- Hands a mechanism's swing to the linkage of a vacuum breaker's poles.
- Shaft end: a hexagon, 16.95 mm across flats and 15 long, with a corner in line with the arm, between a bush on the inner side and a washer on the outer.
- Drive links: a pair, 7 mm apart, on a 10 mm pin at 45 mm radius. Their middle plane is 6.3 mm from the hexagon's inner end.
- Torque up to 160 N m one way and much less the other, reversing with every opening; 32° of swing.
- No backlash may develop on the hexagon in 20,000 operations.
- The crank must come off for service.

Reversing shocks would hammer a loose hexagon, so the hub clamps. It has a 2 mm slit on the side away from the arm and an M6 screw across it, 18 mm behind the axis, threaded in one lug and free in the other. Slackening the screw frees the hexagon for service.

The profile is laser-cut from 42CrMo4, 15 mm thick to use the whole hexagon. The hexagon hole is then broached, and the slit is cut last so that broaching meets a closed hub.

Beyond 30 mm from the axis, both sides are milled down to a 6 mm eye, which leaves the links 0.5 mm each side. The pin carries 160/0.045 = 3.6 kN, or 59 MPa in the eye. At the step the arm is 23.5 mm high and bends with 53 N m, about 97 MPa. Hub and eye have radii of 15 and 10 mm.

The part in build123d (millimetres):

```python
"""Output crank. A screw pinches its slit hub on the hexagon. Its eye is thinned for the breaker's two drive links, which hang on a 10 mm pin with circlips. The shaft's axis is z, and the hexagon's inner end lies at z = 37.2."""

import math
from build123d import *

ORIGIN = (0, 0)


def polar(centre, radius, angle):
    return (centre[0] + radius * math.cos(math.radians(angle)), centre[1] + radius * math.sin(math.radians(angle)))


def heading(start, end):
    return math.degrees(math.atan2(end[1] - start[1], end[0] - start[0]))


def acos(ratio):
    return math.degrees(math.acos(ratio))


CLEAR = {2.5: 2.9, 3: 3.4, 4: 4.5, 5: 5.5, 6: 6.6, 8: 9}
STUB_HEX = 17
OUT_CRANK_X, OUT_EYE_X, OUT_CRANK_R, OUT_EYE_ROOT, DRIVE_PIN = (37.2, 52.2), (40.5, 46.5), 45, 30, 10
PINCH_AT, PINCH_LUG, PINCH_SLIT = -18, 8.5, 2


def outline(*corners):
    """A face through corners (x, y) or (x, y, radius)."""
    ends = []
    for k, corner in enumerate(corners):
        here = Vector(*corner[:2])
        a, b = ((Vector(*corners[j % len(corners)][:2]) - here).normalized() for j in (k - 1, k + 1))
        if len(corner) == 2:
            ends.append([here])
        else:
            half, r = math.radians(a.get_angle(b)) / 2, corner[2]
            ends.append([here + a * (r / math.tan(half)), here + (a + b).normalized() * (r / math.sin(half) - r), here + b * (r / math.tan(half))])
    with BuildSketch(mode=Mode.PRIVATE) as sketch:
        with BuildLine():
            for before, end in zip(ends[-1:] + ends, ends):
                if (before[-1] - end[0]).length > 1e-6:
                    Line(before[-1], end[0])
                if len(end) == 3:
                    ThreePointArc(*end)
        make_face()
    return sketch.sketch


def lever_face(*eyes):
    """A face wrapped round eyes (centre, radius), listed anticlockwise."""
    normals = [heading(a, b) - acos((ra - rb) / math.dist(a, b)) for (a, ra), (b, rb) in zip(eyes, eyes[1:] + eyes[:1])]
    with BuildSketch(mode=Mode.PRIVATE) as sketch:
        with BuildLine():
            for k, eye in enumerate(eyes):
                start, end = normals[k - 1], normals[k]
                ThreePointArc(polar(*eye, start), polar(*eye, start + (end - start) % 360 / 2), polar(*eye, end))
                Line(polar(*eye, end), polar(*eyes[(k + 1) % len(eyes)], end))
        make_face()
    return sketch.sketch


def panel(x0, x1, y0, y1, radius=0):
    return outline(*[(x, y, radius) if radius else (x, y) for x, y in ((x0, y0), (x1, y0), (x1, y1), (x0, y1))])


def hexagon(flats):
    return outline(*[polar(ORIGIN, flats / math.sqrt(3), 60 * k) for k in range(6)])


def discs(d, *places):
    with BuildSketch(mode=Mode.PRIVATE) as sketch:
        with Locations(*(places or [ORIGIN])):
            Circle(d / 2)
    return sketch.sketch


def blended(radius, *faces):
    """These faces as one, with a cutter's radius in every inside corner."""
    with BuildSketch(mode=Mode.PRIVATE) as sketch:
        add(faces)
        face = sketch.face()
        fillet([v for v in face.vertices() if sum(face.is_inside(polar((v.X, v.Y), 0.05, a)) for a in range(1, 360, 5)) > 37], radius)
    return sketch.sketch


def pad(sketch, start, end, plane=Plane.XY, mode=Mode.ADD):
    extrude(plane.offset(start) * sketch, amount=end - start, dir=plane.z_dir, mode=mode)


def pocket(sketch, start=-400, end=400, plane=Plane.XY):
    pad(sketch, start, end, plane, Mode.SUBTRACT)


FRONT_VIEW = Plane.XZ  # sketched as (x, z); its depth runs toward -y
slit = True

eye, screw = (OUT_CRANK_R, 0), (PINCH_AT, sum(OUT_CRANK_X) / 2)
with BuildPart() as crank:
    pad(blended(1, lever_face((ORIGIN, 15), (eye, 10)), panel(PINCH_AT - 6, 0, -PINCH_LUG, PINCH_LUG, 1)), *OUT_CRANK_X)
    for faces in zip(OUT_CRANK_X, OUT_EYE_X):
        pocket(panel(OUT_EYE_ROOT, 2 * OUT_CRANK_R, -20, 20), *sorted(faces))
    pocket(hexagon(STUB_HEX))
    pocket(discs(DRIVE_PIN, eye))
    if slit:
        pocket(panel(2 * PINCH_AT, 0, -PINCH_SLIT / 2, PINCH_SLIT / 2))
    pocket(discs(6, screw), plane=FRONT_VIEW)
    pocket(discs(CLEAR[6], screw), -PINCH_LUG, 0, FRONT_VIEW)

result = crank.part
```
